When an isolator pole opens at up to 690 V AC, an arc burns across each 6 mm gap. Three identical parts at every gap should draw it in and divide it. With two gaps in each of three poles that makes 18 per switch, 72,000 a year.

Sizes in mm from the pole's centre, at the contacts' middle plane: x along the stroke, y outward, z forward.

- The parts stand across the stroke at x −3, −0.5 and 2.
- Slots in the plastic housing hold them: 1.1 wide at the bottom, from y 6.9 to 20.6, with the bottom at z −9.5. The cover's rib is at z 9.6.
- The moving contacts pass through all three, out to y 12.5 and up to z ±3.5.
- The fixed blade's nose begins at x 2.5 and runs from y 7 to 13.5.

They get arc heat and hot gas, but no mechanical load. An assembler drops them in by hand.

Steel is what makes this part work: the arc's own magnetic field pulls it toward iron. A flat fork from 0.8 mm strip is enough, blanked at 72,000 a year and nickel plated against rust.

The fork's notch is 11 mm high, which leaves 2 mm above and below the passing contacts. It is straight for 6.5 mm, to 1 mm beyond their tips, and then narrows to a V for another 3.5 mm. The arc is drawn into this V, away from the contacts. Behind the V, 3.5 mm of steel joins the two legs.

At 2.5 mm pitch the plates have 1.7 mm of air between them. Three plates split an arc into four, so the two gaps of a pole hold eight short arcs in series. Each needs its own voltage at its ends, which helps to put the whole arc out.

The plate is 13.5 × 19 mm and loose in its slots. It is symmetrical about the notch's middle line, so it can go in with either face forward. The notch must face the pole's centre, though. The slots also take the plate back to front, and its closed end would then stand in the moving contacts' way and keep the switch from closing. The assembler's instructions must show this, and each switch must be closed once before it leaves.

CAD program (OpenSCAD, mm):

```openscad
// Arc plate. A steel fork astride the moving contacts' path; three of them draw in each arc and split it in four.
// Drawn flat about its own middle, which sits at y 13.75 from the pole's centre: X here is the brief's y, Y its z and Z its x.

$fn = 96;

ARC_T = 0.8;
ARC_L = 13.5;
ARC_H = 19;
ARC_NOTCH = 11;
ARC_THROAT = 6.5;
ARC_V = 3.5;

module arc_outline() {
    tip = -ARC_L / 2;
    half = [
        [-tip, ARC_H / 2],
        [tip, ARC_H / 2],
        [tip, ARC_NOTCH / 2],
        [tip + ARC_THROAT, ARC_NOTCH / 2]
    ];
    polygon(concat(
        half,
        [[tip + ARC_THROAT + ARC_V, 0]],
        [for (i = [len(half) - 1 : -1 : 0]) [half[i][0], -half[i][1]]]
    ));
}

// Rounds every corner, outer and inner, to radius r
module fillet_all(r) {
    offset(r = r) offset(r = -2 * r) offset(delta = r) children();
}

linear_extrude(height = ARC_T, center = true)
    fillet_all(ARC_T / 2) arc_outline();
```
